At the left rear corner of a 35 kg rover this leg leads from the end of a 60 × 40 mm beam down to a level foot plate, two a year. From the middle of the beam's upright end face, it meets there four M5 screws at ±8 mm sideways and ±11 in height, which rise 9° to the rear, and two 6 mm pins at ±13.5 sideways; the foot plate lies 303 mm below, with four M5 screws on 20 mm sideways by 30 and two 6 mm pins 20 apart sideways, centred 59 outboard and 21 to the rear. At the floor, 408 mm below and 174 outboard, the wheel presses up with 196 N and pulls fore and aft with 170 N; its steering gear turns 108 outboard, toward the leg within a radius of 30 mm up to 63 above the foot plate and 42 above that.

The leg has to step outward low down and still clear the turning gear, so it drops straight from the beam and then slants out to the foot.

It is milled to a depth of 42 mm from 45 mm plate in 6061. For two a year, a welded leg would need a jig and straightening. A channel open to the rear leaves 3 mm walls and can be cut from one side.

The upward load bends it with 196 × 0.174 = 34 N m and the pull with 170 × 0.408 = 69, together under 40 MPa in the channel. Twist is the weak side: 170 × 0.174 = 30 N m on an open channel. So the lowest 32 mm stay solid, the beam joint keeps a 20 mm wall, and the twist is to be measured.

These thick ends also hold the M5 threads, 12 and 10 mm deep, and the pins, in holes reamed to 5.97 for a press fit.

The model, in build123d:

```python
"""Left rear shin.

The origin lies level with the sole and 59 inboard of its middle, under the middle of the beam: 303 below the middle of the beam's end face and 21 behind it.
+x is outboard, +y is to the rear and +z is up.
"""

from itertools import product as pairs
from math import cos, radians, sin, tan
from build123d import *

PITCH = {2: 0.4, 2.5: 0.45, 3: 0.5, 4: 0.7, 5: 0.8, 6: 1}
FRAME_DOWEL = (6, 16, 9)
FRAME_PRESS = FRAME_DOWEL[0] - 0.03
FOOT_TOP = 105
PAD_IN = 49
PAD_W = 34
PAD_SCREWS = (20, 30)
PIVOT_Z, BEAM_SLOPE = 336, 9
BEAM_H = 60
BEAM_W = 40
BEAM_END = 455
REAR_BEAM_X = 241
KNEE_COLLAR = 8
KNEE_SCREWS = (22, 16)
KNEE_DOWELS = 27
KNEE_Y = (BEAM_END + KNEE_COLLAR) * cos(radians(BEAM_SLOPE))
KNEE_RISE = (BEAM_END + KNEE_COLLAR) * sin(radians(BEAM_SLOPE))
SHIN_T, SHIN_BEND_R, KNEE_FACET, ANKLE = 42, 20, 40, 30
SHIN_WALL, KNEE_WALL = 3, 20
REAR = dict(name="rear", end=1, x=REAR_BEAM_X, reach=108, lean=0, bend=190, sole=SHIN_T / 2, toe=0, phase=-3)
UP, DOWN = (0, 0, 1), (0, 0, -1)


def at(origin, z=UP, x=None):
    """A place whose z points along z. A hole or a screw goes in against it."""
    return Location(Plane(origin, x_dir=x, z_dir=z))


def corners_of(size, z=0, way=UP, centre=(0, 0)):
    """Places at the corners of a rectangle."""
    return [at((centre[0] + i * size[0] / 2, centre[1] + j * size[1] / 2, z), way) for i, j in pairs((-1, 1), repeat=2)]


def moved(frame, places):
    return [frame * place for place in places]


class Bore(BasePartObject):
    """A round hole, from its (radius, depth) outline."""

    def __init__(self, outline):
        points = [(0, 0, -outline[0][1]), *((r, 0, -depth) for r, depth in outline)]
        if outline[-1][0]:
            points.append((0, 0, -outline[-1][1]))
        super().__init__(Solid.revolve(Face(Wire.make_polygon(points)), 360, Axis.Z), mode=Mode.SUBTRACT)


def bore(places, outline):
    with Locations(*places):
        Bore(outline)


def tap(places, size, depth, above=0):
    """A blind thread, with its tap drill three pitches deeper."""
    core, drilled = (size - PITCH[size]) / 2, depth + 3 * PITCH[size]
    bore(places, [(size / 2, -above), (size / 2, depth), (core, depth), (core, drilled), (0, drilled + core / tan(radians(59)))])


def pin_hole(places, d, depth):
    """Blind and reamed, 1 deeper than the pin goes."""
    bore(places, [(d / 2, 0), (d / 2, depth + 1), (0, depth + 1 + d / 2 / tan(radians(59)))])


PAD_DOWELS = [at((i * PAD_SCREWS[0] / 2, 0, 0), DOWN) for i in (-1, 1)]
KNEE_SEATS = [at((BEAM_END - 4, j * KNEE_SCREWS[0] / 2, k * KNEE_SCREWS[1] / 2), (-1, 0, 0)) for j, k in pairs((-1, 1), repeat=2)]
KNEE_FACE = Pos(BEAM_END + KNEE_COLLAR, 0, 0) * Rot(0, 0, BEAM_SLOPE) * at((0, 0, 0), (-1, 0, 0), UP)
KNEE_PINS = [KNEE_FACE * Pos(i * KNEE_DOWELS / 2, 0, 0) for i in (-1, 1)]


def beam_frame(x, end):
    """end: -1 for a front beam, 1 for a rear one."""
    slope = radians(BEAM_SLOPE)
    return at((x, 0, PIVOT_Z), (end, 0, 0), (0, end * cos(slope), end * sin(slope)))


def shin_frame(leg, x=0):
    """Level with the sole, under the middle of the beam; z runs up the shin."""
    return Pos(x, leg["end"] * (KNEE_Y + leg["sole"]), FOOT_TOP) * Rot(-leg["lean"], 0, 0)


leg = REAR

end, lean, back = leg["end"], radians(leg["lean"]), shin_frame(leg).inverse()
sole, half, under = leg["reach"] - PAD_IN, BEAM_W / 2, -SHIN_T * tan(lean)
knee = back * Pos(0, end * KNEE_Y, PIVOT_Z + end * KNEE_RISE + BEAM_H / 2 / cos(radians(BEAM_SLOPE)))
top, outer, inner = knee.position.Z, sole + PAD_W / 2, sole - PAD_W / 2
corners = [(outer, under), (outer, ANKLE), (half, leg["bend"]), (half, top), (-half, top), (-half, leg["bend"] - 8), (inner, ANKLE - 7), (inner, under)]
with BuildPart() as shin:
    with BuildSketch(Plane.XZ.offset(-SHIN_T / 2)) as outline:
        Polygon(*corners, align=None)
        fillet([v for v in outline.vertices() if 1 < v.Y < top - 1], SHIN_BEND_R)
    extrude(amount=SHIN_T)
    with BuildSketch(Plane.XZ.offset(-SHIN_T / 2)) as channel:
        Polygon(*corners, align=None)
        offset(amount=-SHIN_WALL, kind=Kind.INTERSECTION)
        with Locations((0, ANKLE + 2)):
            Rectangle(2 * leg["reach"], top - BEAM_H - ANKLE - 12, align=(Align.CENTER, Align.MIN), mode=Mode.INTERSECT)
        fillet(channel.vertices(), 6.5)
    extrude(amount=SHIN_T - SHIN_WALL, mode=Mode.SUBTRACT)
    if lean:
        for place in (Rot(leg["lean"] + 180, 0, 0), knee * Rot(-90, 0, 0), knee * Rot(KNEE_FACET, 0, 0)):
            split(bisect_by=Plane(place), keep=Keep.BOTTOM)
    else:
        with BuildSketch(Plane.XZ.offset(-SHIN_T / 2)):
            with Locations((0, top - BEAM_H / 2 - SHIN_WALL)):
                RectangleRounded(BEAM_W - 2 * SHIN_WALL, BEAM_H, 6.5)
        extrude(amount=SHIN_T - KNEE_WALL, mode=Mode.SUBTRACT)
    for place in moved(beam_frame(0, end), KNEE_SEATS):
        way = Plane(place).z_dir
        tap([back * place * Pos(0, 0, (end * KNEE_Y - place.position.Y) / way.Y)], 5, 12, above=1)
    tap(moved(Rot(leg["lean"], 0, 0), corners_of(PAD_SCREWS, 0, DOWN, (sole, 0))), 5, 10)
    pin_hole(moved(back * beam_frame(0, end) * Rot(90 + 90 * end, 0, 0), KNEE_PINS) + moved(Rot(leg["lean"], 0, 0) * Pos(sole, 0, 0), PAD_DOWELS), FRAME_PRESS, FRAME_DOWEL[2])

result = shin.part
```
